The lid of a spray gun's paint cup is pressed down by a screw in the middle of a strap. Design the strap. Heights are from the cup's rim.

- Pins: two, on opposite sides, 6.5 mm across, centres 15.5 mm below the rim. They are free to hook on from 45.5 to 53 mm from the cup's axis.
- Lid: 92.5 mm across, its edge 2.5 mm above the rim.
- Screw: M5, in a bought clinch nut that takes a 6.4 mm hole and hangs 2 mm below the strap. The screw's knob starts at 11.5 mm above the rim, and needs 2 mm of free travel above the strap.

The screw pushes up with about 60 N, or 120 N when forced. The strap goes on and off with a short twist, without tools. Tight, it must not twist off; with the screw slack it can sink 1.5 mm. Thinner drips on it. 20,000 a year.

I bend the strap from 1.5 mm S355 strip in a progressive die and chrome plate it. Its top face is 9.5 mm above the rim, just under the knob's travel, and the legs stand 47.5 mm from the axis inside, clear of the lid.

The middle is the weak place, since the nut's hole lies where the bending is greatest. At 120 N the moment is 60 × 48 = 2,900 N·mm. A plain 16 mm strip, less the hole, would see about 800 MPa there, and would yield even at 60 N. So the middle widens to 30 mm, which brings it to about 330 MPa against a yield of 355. That is narrow, but only for a forced screw.

The legs' slots face opposite ways, so one twist hooks both pins. Each slot is 8.5 mm high, which gives the 1.5 mm of sink. A lip 1 mm high holds the pin while the strap is tight, and passes it once the strap has sunk.

CAD program (CadQuery, mm):

```python
"""Lid strap. Heights (z) count from the cup's bottom, 120.5 mm below its rim."""

import cadquery as cq


def mirrored(points):
    return [(-x, *rest) for x, *rest in points[::-1]]


SHEET = 1.5
BEND = 1.5
CUP_PIN_Z = 105
CUP_PIN_D = 6.5
STRAP_R, STRAP_HALF, STRAP_TOP, STRAP_END, SLOT, HOOK_Z = 49, 8, 130, 90, 8.5, CUP_PIN_Z - CUP_PIN_D / 2
LIP = [(-3.3, HOOK_Z + 1.3, 1.5), (-1.6, HOOK_Z, 3)]
LEG = [(STRAP_HALF, STRAP_END + 3, 7), (-STRAP_HALF, STRAP_END, 3), (-STRAP_HALF, HOOK_Z - 1, 1.5), *LIP,
       (CUP_PIN_D / 2, HOOK_Z, 3), (CUP_PIN_D / 2, HOOK_Z + SLOT, 3), (-STRAP_HALF, HOOK_Z + SLOT + 1, 1.5)]
HUB, STRAP_HOLE = [(25, STRAP_HALF), (6, 15, 15)], 6.4  # for an M5 clinch nut


def rounded(outline):
    """The face inside an outline."""
    points = [p[:2] for p in outline]
    sketch = cq.Sketch().polygon([*points, points[0]])
    for x, y, radius in (p for p in outline if len(p) > 2):
        sketch.reset().vertices(cq.selectors.NearestToPointSelector((x, y, 0))).fillet(radius)
    return sketch.reset()


def stirrup(top, half, width, sheet):
    """A strip that is bent to a U, open toward -z."""
    outer, inner = (
        cq.Workplane("XY")
        .box(2 * (half - t), width, top - t, centered=(True, True, False))
        .edges("|Y and >Z")
        .fillet((BEND + 1) * sheet - t)
        for t in (0, sheet)
    )
    return outer.cut(inner)


def lozenge(quarter):
    """The widened middle of a strip."""
    top = quarter + mirrored(quarter)
    return rounded(top + [(-x, -y, *radius) for x, y, *radius in top])


leg = (
    cq.Workplane("YZ")
    .placeSketch(rounded([(STRAP_HALF, STRAP_TOP), *LEG, (-STRAP_HALF, STRAP_TOP)]))
    .extrude(STRAP_R)
)
hub = cq.Workplane("XY", origin=(0, 0, STRAP_TOP)).placeSketch(lozenge(HUB)).extrude(-SHEET)

result = (
    leg.union(leg.rotate((0, 0, 0), (0, 0, 1), 180))
    .intersect(stirrup(STRAP_TOP, STRAP_R, 4 * STRAP_HALF, SHEET))
    .union(hub)
    .faces(">Z")
    .workplane(origin=(0, 0, STRAP_TOP))
    .hole(STRAP_HOLE)
)
```
